This outer half of a toy robot's right foot meets the inner half in the foot's middle plane; positions run from the floor under the ankle.

- Ankle pin 4 x 40 mm, 37 up, through a 30 mm wide shin lug; the shin enters from above through 49 x 46 mm.
- Two 3 x 16 pins, for a 5 mm wide link (14 back, 34.5 up) and a 6 mm wide spring (12 ahead, 31 up), both centred 4 inboard.
- A gearbox with a 4.2 mm hole, 25 ahead, 18 up, and a slot 4.2 mm high and 4.9 long, 44.5 back, 10.5 up; its faces end 13.95 outboard. Each carries up to 7 N.
- A 30 mm wheel, 26 back, 14.1 to 21.1 outboard.
- A toe roller, 12 mm across, 10 wide, 6 mm bore, 42.8 ahead, 6 up.
- An instep cover in front, 22 to 44 up.
- The inner half's two 2.6 x 8 mm tapping screws, on the roller's axis and 38.5 back, 34 up; its sockets take 5.5 mm bosses that end 6.5 and 1.2 inboard.

A child may load the foot with 30 N. Indoors; 60,000 a year.

Every pin, the roller and the gearbox holes run across the foot. Parting it in the middle plane puts them all along the mould's pull, so one ABS moulding carries them without slides. Walls are 1.8 mm.

The gearbox sits on two 4 mm pegs, 5 mm long, each webbed to the sole. At 7 N the root sees at most 7 x 5/6.3 = 5.6 MPa. Their shoulders locate its face.

The toe's screw boss crosses the middle plane and serves as the roller's axle: 5.5 mm at its end, in the 6 mm bore. Webs beside it keep the roller in place. A second screw boss closes the heel.

The bosses for link and spring also reach across the middle plane, to within 0.15 mm of both, and so guide them. The sole lies 1.5 mm above the floor and is open round the wheel. A round badge of 30 mm and a raised welt shape the outside, cored behind to keep the wall even.

The part in CadQuery (millimetres):

```python
"""Right foot outer."""

import math
import cadquery as cq

WALL, WEB = 1.8, 1.3
DRAFT, SKIN_DRAFT, RIB_DRAFT, PIN_DRAFT, SHUT_DRAFT = 1, 1.5, 0.6, 0.65, 3
RUN = 0.3  # play of a moulded running fit
PAST = 12  # how far a spigot may reach across a parting
DEEPEST = 64  # higher than any half shell
BOSS_D, PILOT_D, PILOT_DEEP, LONG_PILOT, SPIGOT = 5.5, 2.05, 21, 23.8, 1.2  # boss for a 2.6 x 8 tapping screw


def symmetric(half):
    return half + [(-a, b) for a, b in half[::-1] if a]


def rect(a0, a1, b0, b1):
    return [(a0, b0), (a1, b0), (a1, b1), (a0, b1)]


ANKLE_Z = 37
FOOT_X = 53
SHIN_LINK_END = (14, -2.5)
SHIN_LINK_X = 49
LINK_T = 5
LINK_PIN_D, LINK_PIN_L, PIN_BOSS_D, ANKLE_PIN = 3, 16, 5.8, (4, 40)
FOOT_HOOK = (-12, -6)
TENSION_D = 6
FOOT = ((1.5, -48.5, 50, 32.5, 32.5, 2.6), (5.5, -51.5, 54, 35.5, 35.5, 2.6), (21, -47, 53, 33.5, 33.5, 2.6), (32, -38, 48, 29.2, 29.2, 2.6),
        (40, -29.5, 39.5, 27.2, 27.2, 2.7), (44.5, -26, 31, 25.8, 25.8, 2.8))
FOOT_MOUTH = tuple((z, -24, 25.2, 23, 23, 2.7) for z in (38, 43, 49))
WELT, WELT_RISE = [(-60, 3.8), (65, 3.8), (65, 20), (22, 19), (4, 16), (-34, 16), (-45, 22), (-60, 27)], 1.9
INSTEP = symmetric([(0, 22), (17.6, 22.3), (24, 44), (0, 44.2)])
TOE_CAP = [(-60, 43.7), (-35, 13.7), (-60, 13.7)]  # it rises toward the toe, and so arches the instep's lower edge
WELT_GROOVE = rect(-24, 20, 10, 11.2)
INSTEP_END = -8
INSTEP_REST = -19
BADGE_AT, BADGE_D = (0, 26), 30
HEEL_SCREW = (38.5, 34)
PEG_D, PEG_ROOT = 4, 5.2  # the pegs that carry the gear case, each webbed to the sole
WHEEL_D = 30
WHEEL_W = 7
WHEEL_X = 14.1
IDLER_D = 12
IDLER_W = 10
DRIVE_AT, IDLER_AT = (26, WHEEL_D / 2), (-42.8, IDLER_D / 2)
CASE_MOUNTS = [(-25, 18), (44.5, 10.5)]


def polar(r, degrees, at=(0, 0)):
    return at[0] + r * math.cos(math.radians(degrees)), at[1] + r * math.sin(math.radians(degrees))


def slope(degrees):
    return math.tan(math.radians(degrees))


def inset(outline, by):
    """The outline with every side moved inward by that much."""
    hand = math.copysign(1, sum(p[0] * q[1] - q[0] * p[1] for p, q in zip(outline, outline[1:] + outline[:1])))
    moved = []
    for before, p, after in zip(outline[-1:] + outline, outline, outline[1:] + outline[:1]):
        u, v = (cq.Vector(a[1] - b[1], b[0] - a[0], 0).normalized() for a, b in ((before, p), (p, after)))
        shift = (u + v) * (hand * by / (1 + u.dot(v)))
        moved.append((p[0] + shift.x, p[1] + shift.y))
    return moved


def smoothed(rows, count=160):
    """Close rows on curves that pass through the given ones and never overshoot them."""
    steps = [math.hypot(q[0] - p[0], max(abs(v - u) for u, v in zip(p[1:4], q[1:4]))) for p, q in zip(rows, rows[1:])]
    rates = [[(v - u) / h for u, v in zip(p, q)] for p, q, h in zip(rows, rows[1:], steps)]
    slopes = [rates[0], *([2 * u * v / (u + v) if u * v > 0 else 0 for u, v in zip(p, q)] for p, q in zip(rates, rates[1:])), rates[-1]]
    out = []
    for i in range(count + 1):
        s, k = i * sum(steps) / count, 0
        while k < len(steps) - 1 and s > steps[k]:
            s, k = s - steps[k], k + 1
        t, h = s / steps[k], steps[k]
        out.append([(1 + 2 * t) * (1 - t) ** 2 * u + t * (1 - t) ** 2 * h * du + t * t * (3 - 2 * t) * v + t * t * (t - 1) * h * dv
                    for u, v, du, dv in zip(rows[k], rows[k + 1], slopes[k], slopes[k + 1])])
    return out


def evenly(points, count):
    """The points spread anew in so many even steps, and the length of a step."""
    run = [0]
    for p, q in zip(points, points[1:]):
        run.append(run[-1] + math.dist(p[:4], q[:4]))
    out = []
    for s in [run[-1] * i / count for i in range(count + 1)]:
        k = min(sum(r <= s for r in run), len(run) - 1)
        out.append([u + (v - u) * (s - run[k - 1]) / (run[k] - run[k - 1]) for u, v in zip(points[k - 1], points[k])])
    return out, run[-1] / count


def grown(rows, by, count=16):
    """Evenly spaced rows of the surface that lies so far outside the rows' own (inside, if negative)."""
    fine = smoothed(rows)
    levels = [row[0] for row in fine]

    def value(column, b):
        k = min(max(sum(z <= b for z in levels), 1), len(fine) - 1)
        t = min(max((b - levels[k - 1]) / (levels[k] - levels[k - 1]), 0), 1)
        return fine[k - 1][column] * (1 - t) + fine[k][column] * t

    def rolled(column, way, b):
        reach = [way * value(column, b + by * math.sin(t / 8)) + by * math.cos(t / 8) for t in range(-12, 13)]
        return way * (max(reach) if by > 0 else min(reach))

    first, last = levels[0] - by, levels[-1] + by
    spots = [first + (b - levels[0]) * (last - first) / (levels[-1] - levels[0]) for b in levels]
    return evenly([(b, rolled(1, -1, b), rolled(2, 1, b), rolled(3, 1, b), value(4, b)) for b in spots], count)[0]


def arch(a0, a1, high, fullness, lean):
    """Thirteen evenly spaced points (a, h) over half a section, whose flanks lean inward."""
    middle, half = (a0 + a1) / 2, (a1 - a0) / 2
    fine = []
    for k in range(201):
        c, rise = math.cos(k * math.pi / 200), abs(math.sin(k * math.pi / 200)) ** (2 / fullness) * (0 < k < 200)
        fine.append((middle + (half - min(lean * high, half / 2) * rise) * math.copysign(abs(c) ** (2 / fullness), c), high * rise))
    return evenly(fine, 12)


class Side:
    """One side of a parting plane. Places are (a, b) in the plane and the height h above it, toward the mould's cavity."""

    def __init__(self, plane):
        self.plane, self.pull = plane, plane.zDir

    def at(self, a, b, h=0):
        return self.plane.origin + self.plane.xDir * a + self.plane.yDir * b + self.pull * h

    def tilted(self, origin, degrees):
        """The same side, measured from another origin and along turned axes."""
        return Side(cq.Plane(self.at(*origin), self.at(*polar(1, degrees)) - self.at(0, 0), self.pull))

    def prism(self, outline, h0, h1, draft=DRAFT, true_at=None):
        """An outline drawn up from h0 to h1. It narrows on the way, or widens if the draft is negative."""
        level = h0 if true_at is None else true_at
        wires = [cq.Wire.makePolygon([self.at(a, b, h) for a, b in inset(outline, (h - level) * slope(draft))], close=True) for h in (h0, h1)]
        return cq.Solid.makeLoft(wires, True)

    def notch(self, outline, high, draft=DRAFT):
        """An opening that runs out into the parting."""
        return self.prism(outline, -1, high, draft, true_at=0)

    def rib(self, outline, h0, h1=DEEPEST):
        """A rib that stands on the shell's inside and ends at h0."""
        return self.prism(outline, h0, h1, -RIB_DRAFT)

    def post(self, at, d, h0, h1, draft=DRAFT):
        """A round of diameter d at h0."""
        base = cq.Plane(self.at(*at, h0), self.plane.xDir * 0.6 + self.plane.yDir * 0.8, self.pull)
        return cq.Solid.makeCone(d / 2, d / 2 - (h1 - h0) * slope(draft), h1 - h0).moved(base.location)

    def lathe(self, at, profile):
        """A profile of (radius, h) turned about the pull."""
        out = self.at(*polar(1, 53)) - self.at(0, 0)
        plane = cq.Plane(self.at(*at), out, out.cross(self.pull))
        return cq.Workplane(plane).polyline(profile).close().revolve(360, (0, 0, 0), (0, 1, 0)).val()

    def shut_off(self, core, b0=-400, b1=400, half=400):
        """The part of a core that stands out through an opening, cut off at a slant, on which the cavity shuts."""
        return core.intersect(self.prism(rect(-half, half, b0, b1), -40, 40, SHUT_DRAFT, true_at=0)).clean()

    def beyond(self):
        """All that lies on the other side of the parting."""
        return self.prism(rect(-500, 500, -500, 500), -100, 0, 0)

    def footing(self):
        """Stock for the spigots and bosses that reach across the parting."""
        return self.prism(rect(-400, 400, -400, 400), -PAST, -0.3, 0)

    def body(self, rows, by=0):
        """This side's half of the smooth solid through the rows, grown by so much."""
        sunk = 0.6 - by / 20
        rows = grown([(r[0], r[1], r[2], r[3], r[5]) for r in rows], by)
        wires = []
        for b, a0, a1, high, fullness in rows:
            shear = slope(SKIN_DRAFT) * (1 - 2 * (b - rows[0][0]) / (rows[-1][0] - rows[0][0]))
            lean = slope(SKIN_DRAFT * max(1, fullness - 4))  # square sections need more draft
            points, step = arch(a0, a1, high + sunk, fullness, lean)
            ways = [(self.at(-lean, up * shear, up) - self.at(0, 0)) * step for up in (1, -1)]
            edge = cq.Edge.makeSpline([self.at(a, b + shear * (h - sunk), h - sunk) for a, h in points], ways, parameters=list(range(13)), scale=False)
            wires.append(cq.Wire.assembleEdges([edge, cq.Edge.makeLine(edge.endPoint(), edge.startPoint())]))
        return cq.Solid.makeLoft(wires)

    def panel(self, rows, outline, rise, true_at, draft=3):
        """A patch of the body's surface, raised by so much."""
        return self.body(rows, rise).intersect(self.prism(outline, -2, DEEPEST, draft, true_at)).clean()

    def backing(self, rows, outline, rise, true_at, draft=3):
        """The room behind such a patch, which keeps the wall even."""
        return self.panel(rows, inset(outline, WALL), rise - WALL, true_at, draft)

    def dent(self, rows, outline, floor, true_at, draft=2):
        """What is taken away to sink a patch down to a surface that lies so far outside the body's."""
        return self.prism(outline, max(true_at - 16, -2), true_at + 16, -draft, true_at).cut(self.body(rows, floor)).clean()

    def depth(self, solid, at):
        """How high the solid stands over that place."""
        line = cq.Edge.makeLine(self.at(*at), self.at(*at, DEEPEST))
        return max((v.Center() - self.at(*at)).dot(self.pull) for v in line.intersect(solid).Vertices())


def across(x):
    """A parting with a to the back, b upward and its plus side to the robot's left."""
    return cq.Plane((x, 0, 0), (0, 1, 0), (1, 0, 0))


def frontal(y):
    """A parting with a to the robot's left, b upward and its plus side to the front."""
    return cq.Plane((0, y, 0), (1, 0, 0), (0, -1, 0))


def boss(side, at, h0=-SPIGOT):
    return side.post(at, BOSS_D, h0, DEEPEST, -RIB_DRAFT)


def pilot(side, room, at, h0=-SPIGOT, deep=PILOT_DEEP):
    """A hole for a tapping screw, cored down to the wall, with a lead-in."""
    r, end = PILOT_D / 2 + 0.04, min(side.depth(room, at) - 0.9, h0 + deep)
    return side.lathe(at, [(0, h0 - 0.5), (r + 0.7, h0 - 0.5), (r, h0 + 0.4), (r - (end - h0) * slope(PIN_DRAFT), end), (0, end)])


def tie(side, at, degrees, wide, h0=0.15, long=9):
    """A web that joins a boss fully to the wall beside it."""
    return side.tilted(at, degrees).rib(rect(0, long, -wide / 2, wide / 2), h0)


def link_face(side, link_x, wide=LINK_T):
    """How far from the parting a boss ends that guides a leg link, or a spring's hook."""
    return link_x - side.plane.origin.x + (wide + RUN) / 2


def pin_boss(side, at, h0):
    return side.post(at, PIN_BOSS_D, h0, DEEPEST, -RIB_DRAFT)


def pin_hole(side, room, at, h0, wide=LINK_T):
    """Takes one end of a link pin, and is cored on to the wall."""
    r, floor, end = LINK_PIN_D / 2 + 0.01, h0 + (LINK_PIN_L - wide) / 2, side.depth(room, at) - 0.9
    core = [(1.22, floor), (1.22 - (end - floor) * slope(PIN_DRAFT), end), (0, end)] if end > floor + 2 else [(0, floor)]
    return side.lathe(at, [(0, h0 - 0.5), (r + 0.7, h0 - 0.5), (r + 0.1, h0 + 0.4), (r, floor), *core])


FOOT_OUT = Side(across(0))  # a foot, from the floor under its ankle
ANKLE_HALF = 15
FOOT_PIN, FOOT_SPRING_PIN = ((y, ANKLE_Z + z) for y, z in (SHIN_LINK_END, FOOT_HOOK))
TOE_OUT = Side(across(-IDLER_W / 2 - RUN))  # the toe's screw boss crosses the parting as the idler's axle, and meets its tube here
TOE = Side(frontal(INSTEP_END))  # looks forward at the instep


def badge(side, less=0):
    """The round boss on the outside of the foot, leaning with its flank, or the room behind it."""
    centre, lean = side.at(*BADGE_AT, 31.6), math.radians(20)
    face = Side(cq.Plane(centre, side.plane.xDir, side.pull * math.cos(lean) + side.plane.yDir * math.sin(lean)))
    r, foot = BADGE_D / 2 - less, -4.4 - less
    return face.lathe((0, 0), [(0, foot), (r + 3.4, foot), (r, 2.4 - less), (r - 1.2, 3 - less), (0, 3 - less)])


def toe_cap(side):
    return side.prism(TOE_CAP, -2, 40, -SHUT_DRAFT, true_at=0)


def foot_skin(side):
    welt = side.panel(FOOT, WELT, WELT_RISE, 0, 1)
    welt = welt.cut(side.dent(FOOT, WELT_GROOVE, WELT_RISE - 0.6, 35)).clean()
    skin = side.body(FOOT).fuse(welt, badge(side)).clean()
    return skin.fuse(side.footing()).clean()


def foot_hollow(side, toe, skin):
    pin_face, hook_face = (link_face(side, SHIN_LINK_X - FOOT_X, wide) for wide in (LINK_T, TENSION_D))
    cheek, r, root = IDLER_W / 2 + RUN, PEG_D / 2, WHEEL_X - 0.15
    ankle = (0, ANKLE_Z)

    room = side.body(FOOT, -WALL).fuse(side.backing(FOOT, WELT, WELT_RISE, 0, 1), side.beyond()).clean()
    room = room.fuse(badge(side, WALL)).clean()

    opening = [(a + 0.024 * a * (b > 40), b + 2 * (b > 40)) for a, b in INSTEP]
    window = TOE.prism(opening, 0, 50, 0.6, true_at=20).cut(toe_cap(side)).clean()  # the instep's
    mouth = side.body(FOOT_MOUTH, -0.01).fuse(window).clean()
    hollow = room.fuse(side.shut_off(mouth, b1=FOOT[-1][0] + 1.1, half=55)).clean()
    hollow = hollow.fuse(side.notch(rect(DRIVE_AT[0] - 12.5, DRIVE_AT[0] + 12.5, -1, 6), WHEEL_X + WHEEL_W + 1, SHUT_DRAFT)).clean()  # the wheels' window
    hollow = hollow.fuse(side.post(IDLER_AT, IDLER_D + 1.7, -1, cheek + 0.3, SHUT_DRAFT)).clean()
    hollow = hollow.cut(side.rib(rect(INSTEP_REST + 0.1, INSTEP_REST + 1.3, 28, 31.5), 0.3)).clean()  # behind the instep

    hollow = hollow.cut(side.post(ankle, 7, ANKLE_HALF + RUN / 2, DEEPEST, -RIB_DRAFT)).clean()
    hollow = hollow.fuse(side.post(ankle, ANKLE_PIN[0] + 0.18, ANKLE_HALF - 1, ANKLE_PIN[1] / 2 + 0.15, PIN_DRAFT)).clean()
    hollow = hollow.fuse(side.post(ankle, ANKLE_PIN[0] - 0.8, ANKLE_HALF, side.depth(skin, ankle) - 2.2)).clean()  # cored on to the wall

    hollow = hollow.cut(pin_boss(side, FOOT_PIN, pin_face), pin_boss(side, FOOT_SPRING_PIN, hook_face)).clean()
    hollow = hollow.cut(
        tie(side, FOOT_PIN, -90, WEB, pin_face + 0.5, 7.6),
        tie(side, FOOT_SPRING_PIN, -90, WEB, hook_face + 0.5, 4.8),
        tie(side, FOOT_SPRING_PIN, 90, WEB, hook_face + 0.5, 5.2),
    ).clean()
    hollow = hollow.fuse(pin_hole(side, room, FOOT_PIN, pin_face), pin_hole(side, room, FOOT_SPRING_PIN, hook_face, TENSION_D)).clean()

    peg = [(0, 9), (r - 0.5, 9), (r - 0.05, 9.5), (r, root), (PEG_ROOT / 2, root), (PEG_ROOT / 2 + 0.5, DEEPEST), (0, DEEPEST)]
    hollow = hollow.cut(*[side.lathe(at, peg) for at in CASE_MOUNTS]).clean()  # they carry the gear case
    hollow = hollow.cut(*[tie(side, (y, z), -90, WEB, root + 0.2, z - 2.2) for y, z in CASE_MOUNTS]).clean()

    hollow = hollow.cut(boss(side, HEEL_SCREW), tie(side, HEEL_SCREW, 40, 4.4), boss(toe, IDLER_AT)).clean()
    hollow = hollow.cut(tie(side, IDLER_AT, 90, WEB, cheek, 4.6), tie(side, IDLER_AT, -90, 4.4, cheek, 3.8)).clean()  # the idler runs against these
    return hollow.fuse(pilot(side, room, HEEL_SCREW), pilot(toe, room, IDLER_AT, deep=LONG_PILOT)).clean()


def make_left_foot_outer():
    skin = foot_skin(FOOT_OUT)
    return cq.Workplane(obj=skin.cut(foot_hollow(FOOT_OUT, TOE_OUT, skin)).clean())


part = make_left_foot_outer()

result = part.mirror("YZ")
```
